This is the top of the body of a velvety black toy spider; it hides the motors, board and wiring. Measure x forwards from the wheel axis, y from the middle and z from the floor, in mm.

- It meets the lower body at z 26. The outline there is an egg 107 long and 98 wide round x -66, joined to an oval 92 x 70 round x 2.5. A blunt cone at the rear, 24 across at x -115 and 5 at x -126, is split there too. A locating lip on the lower body stands 1.5 high, 1.07 inside the outline.
- Five 2.5 mm tapping screws come from below. Their seats end at z 31 (x 38, y 0) and z 35 (x -60 and -90, y ±39), and the screws reach 8.4 further.
- Two 3 mm lamps look forwards at y ±6.5, z 36.
- Two feeler necks, 5.2 square, cross the seam at x 46, y ±13, turned 22° outwards.
- Wiring reaches z 74 near x -66. The toy may be 100 high.
- A hand leans on the top with 70 N.
- 50,000 a year.

The shell must clear tall wiring, carry a hand and look like an animal, so it is a double-curved dome in ABS with a 2 mm skin. It rises to 84.5 mm over the abdomen. The curvature helps to spread the 70 N; a press test has to confirm it.

Injection moulding suits the shape and the volume. The side walls have 2° of draft near the seam, and the two 3.1 mm eye holes need a slide. All else pulls downwards. The abdomen's dome leans back only 0.02 mm per mm of height (the last value of `ABDOMEN`); the draft takes back 0.039, which leaves 1° on the rear wall beside the cone. With a lean of 0.07 that wall would overhang the seam by almost 2°, up to about 0.08 mm, and would not come free.

At the seam the inside is cut back, so a 0.92 mm skirt covers the lip with 0.15 mm of play. Five bosses, 5 mm across at their ends, hang from the dome to the screw seats. Their roots have 0.8 mm fillets. The crease between abdomen and head is rounded as well. Small blocks behind the face give the lamps a flat seat, and notches in the rim take the upper half of each feeler neck.

The part in FreeCAD (millimetres):

```python
"""Upper shell."""

import math

import FreeCAD as App
import Part
from FreeCAD import Vector


class Lobe:
    """Half sizes at the seam; plan and crown: 2 is an ellipse, more is fuller."""

    def __init__(self, x, length, width, height, plan, crown, egg, lean):
        self.x, self.length, self.width, self.height = x, length, width, height
        self.plan, self.crown, self.egg, self.lean = plan, crown, egg, lean


SIDES = (1, -1)  # left, right
DRAFT = 0.6
SKIN_FILLET = 1
WALL_FILLET = 0.8
SEAM = 26
WALL = 2
RIM_DRAFT = 2
ABDOMEN = Lobe(-66, 53.5, 48, 58.5, 2, 2.3, 0.21, -0.02)  # leans back less than its draft, so that the rear wall comes free
HEAD = Lobe(2.5, 46, 35, 29.5, 2.2, 2, 0, -0.06)
SPINNERET_X, SPINNERET_LENGTH, SPINNERET_D, SPINNERET_TIP_D = -115, 11, 24, 5
LIP_H = 1.5
LIP_OUT = 1.07
LIP_PLAY = 0.15
EYE_X, EYE_Y, EYE_Z, EYE_HOLE = 40, 6.5, 36, 3.1
FEELER_AT, FEELER_HEADING = (46, 13), 22
NECK = 5.2
SCREW_LENGTH = 10
PILOT = 2
BOSS_D = 5
TOWERS = ((38, 0, 31), *((x, side * 39, 35) for x in (-60, -90) for side in SIDES))


def lean(height, draft=DRAFT):
    return abs(height) * math.tan(math.radians(draft))


def post(x, y, z0, z1, d, draft=DRAFT):
    """A drafted round that is d across at z1 and wider toward z0."""
    return Part.makeCone(d / 2 + lean(z1 - z0, draft), d / 2, abs(z1 - z0), Vector(x, y, z0), Vector(0, 0, math.copysign(1, z1 - z0)))


def pilot(x, y, mouth, end):
    """A drafted hole for a tapping screw, of the pilot's size halfway along the screw."""
    return post(x, y, mouth, end, PILOT - 2 * lean(abs(end - mouth) - SCREW_LENGTH / 2))


def slab(x0, x1, y0, y1, z0, z1, draft=DRAFT):
    """A drafted block that has these sides at z1 and is wider toward z0."""
    rings = []
    for grow, z in ((lean(z1 - z0, draft), z0), (0, z1)):
        a, b, c, d = x0 - grow, x1 + grow, y0 - grow, y1 + grow
        rings.append(Part.makePolygon([Vector(a, c, z), Vector(b, c, z), Vector(b, d, z), Vector(a, d, z), Vector(a, c, z)]))
    return Part.makeLoft(rings, True, True)


def united(*solids):
    return solids[0].fuse(list(solids[1:])).removeSplitter()


def lobe_outline(lobe, inset, z, size=1.0):
    points, steps = [], 24
    for k in range(steps):
        turn = 2 * math.pi * k / steps + (math.pi if lobe is HEAD else 0)
        c, s = math.cos(turn), math.sin(turn)
        full = size * (abs(c) ** lobe.plan + abs(s) ** lobe.plan) ** (-1 / lobe.plan)
        points.append(Vector(lobe.x + (lobe.length - inset) * full * c + lobe.lean * max(z - SEAM, 0), (lobe.width * (1 - lobe.egg * c) - inset) * full * s, z))
    curve = Part.BSplineCurve()
    curve.interpolate(Points=points, PeriodicFlag=True, Parameters=[float(k) for k in range(steps + 1)])
    return Part.Wire([curve.toShape()])


def lobe_half(lobe, inset):
    """The dome of a lobe, lofted through level outlines from the seam to its small flat crown."""
    height, power, last = lobe.height - inset, lobe.crown, 0.07
    fine = []
    for k in range(601):
        size = 1 - (1 - last) * (k / 600) ** 3
        fine.append((size, height * ((1 - size**power) / (1 - last**power)) ** (1 / power)))
    run, rows = [0.0], 12
    for (s0, h0), (s1, h1) in zip(fine, fine[1:]):
        run.append(run[-1] + math.hypot((s1 - s0) * lobe.width, h1 - h0))
    picks = [fine[min(range(len(run)), key=lambda i: abs(run[i] - run[-1] * k / rows))] for k in range(rows + 1)]
    outlines = [lobe_outline(lobe, inset, SEAM + h, size * (1 - lean(h, RIM_DRAFT) / lobe.width)) for size, h in picks]
    return Part.makeLoft(outlines, True, False, False, 8)


def spinneret(inset):
    length, taper = SPINNERET_LENGTH - inset, (SPINNERET_D - SPINNERET_TIP_D) / 2 / SPINNERET_LENGTH
    base = SPINNERET_D / 2 - inset * math.hypot(1, taper)
    cone = Part.makeCone(base, base - taper * length, length, Vector(SPINNERET_X, 0, SEAM), Vector(-1, 0, 0))
    if inset:
        return cone
    return cone.makeFillet(3, [e for e in cone.Edges if e.BoundBox.XMax < SPINNERET_X - length + 0.1])


def skin(inset):
    """The body above the seam, smaller all round by inset."""
    above = Part.makeBox(150, 60, 30, Vector(-150, -30, SEAM))
    return united(lobe_half(ABDOMEN, inset), lobe_half(HEAD, inset), spinneret(inset).common(above))


def seam_plan(inset, z0, z1):
    return united(*(Part.Face(lobe_outline(lobe, inset, z0)).extrude(Vector(0, 0, z1 - z0)) for lobe in (ABDOMEN, HEAD)))


def feeler_place(side):
    return App.Placement(Vector(FEELER_AT[0], side * FEELER_AT[1], SEAM), App.Rotation(Vector(0, 0, 1), side * FEELER_HEADING))


def feeler_notches():
    half = NECK / 2 + 0.05
    notch = Part.makeBox(8, 2 * half, 2 * half, Vector(-5, -half, -half))
    return [notch.transformed(feeler_place(side).toMatrix()) for side in SIDES]


def eye_holes(reach=12):
    return [Part.makeCylinder(EYE_HOLE / 2, reach, Vector(EYE_X - 1, side * EYE_Y, EYE_Z), Vector(1, 0, 0)) for side in SIDES]


def roots(shape):
    """The inside corners where the towers stand on the inner skin."""
    edges = []
    for edge in shape.Edges:
        centre, box = edge.CenterOfMass, edge.BoundBox
        if box.XLength > 1 and box.ZLength > 1 and any(math.hypot(centre.x - x, centre.y - y) < BOSS_D / 2 for x, y, z in TOWERS):
            edges.append(edge)
    return edges


def tower(x, y, z0, z1, d):
    """A screw's post, with its seam toward the flank."""
    return post(x, y, z0, z1, d).rotated(Vector(x, y, 0), Vector(0, 0, 1), -math.copysign(90, y))


def dome(inset):
    """The upper skin, with the crease of its waist rounded."""
    body = skin(inset)
    # the crease climbs and crosses the middle; outlines are level, and the lofts' seams lie in the middle plane
    crease = [e for e in body.Edges if e.BoundBox.XMin > ABDOMEN.x and e.BoundBox.YLength > 1 and e.BoundBox.ZLength > 1]
    return body.makeFillet(SKIN_FILLET + inset, crease)


def make_upper_shell():
    top = SEAM + ABDOMEN.height
    core = skin(WALL / 2)
    shell = dome(0).cut(dome(WALL))
    shell = united(shell, *(tower(x, y, top, z, BOSS_D).common(core) for x, y, z in TOWERS))
    shell = shell.makeFillet(WALL_FILLET, roots(shell))
    seats = [slab(EYE_X, 50, side * EYE_Y - 2.5, side * EYE_Y + 2.5, 50, EYE_Z - 2.6).common(core) for side in SIDES]  # seats of the eyes
    shell = united(shell, *seats)
    shell = shell.cut(seam_plan(LIP_OUT - LIP_PLAY, SEAM - 1, SEAM + LIP_H + 0.1))  # rebate for the lip
    shell = shell.cut([pilot(x, y, z, z + (14 if x < 0 else SCREW_LENGTH - 1)) for x, y, z in TOWERS])
    return shell.cut(eye_holes() + feeler_notches())


result = make_upper_shell()
Part.show(result)
```
